Five pivots in the robot's arm need a hub each, which makes 750 a year.

In most places the hub is welded through two 8 mm side plates that stand 76 mm apart, with 64.3 mm holes. It turns in a fork 94 mm wide at the narrowest. A 35 mm pin runs through it in two pressed-in bronze bushes, 42 mm outside and 30 mm long. A 4 mm dust seal of the same outside diameter closes each end.

The hardest-worked hub takes about 125 kN across the pin, shared by both side plates. Breaker shocks and concrete dust are constant. All five should be the same piece.

The hub is a plain tube, turned from hollow S355 bar, which welds well to the arm's plates.

It is 92 mm long. That makes it flush with the outer faces of the two side plates, 76 + 2 × 8, and leaves 1 mm on each side in the 94 mm fork. Inside, two seals and two bushes take 68 mm, and the 24 mm between the bushes remain free.

The outside is 64 mm, a slip fit in the plates' holes for welding. With a 42 mm bore the wall is 11 mm, thick enough to stay round under the bushes' press fit. Each side plate passes on 62.5 kN; on 64 × 8 mm that is 122 MPa. On the bushes, 125 kN over 35 × 60 mm is 60 MPa.

The bore is finished after welding, because the weld pulls the tube out of round. Small chamfers of 0.5 mm lead the bushes in.

CAD program (build123d, mm):

```python
"""Arm boss."""

from build123d import *

BUSH_D = 42
BOSS_D = 64
WIDE = 92


def drill(d, *centres, depth=None, on=Plane.XY):
    """Holes square to a plane of the piece that is being built: through, or so deep under that plane."""
    with BuildSketch(on) as holes:
        with Locations(*centres or [(0, 0)]):
            Circle(d / 2)
    extrude(holes.sketch, -(depth or 2000), both=not depth, mode=Mode.SUBTRACT)


def studs(d, height, *centres, on=Plane.XY):
    """Round bosses that stand on a plane of the piece that is being built."""
    with BuildSketch(on) as circles:
        with Locations(*centres or [(0, 0)]):
            Circle(d / 2)
    extrude(circles.sketch, height)


outer = BOSS_D
inner = BUSH_D
length = WIDE
lead = 0.5

with BuildPart() as piece:
    studs(outer, length)
    drill(inner)
    if lead:
        chamfer(piece.edges().filter_by(GeomType.CIRCLE), lead)

result = piece.part
```
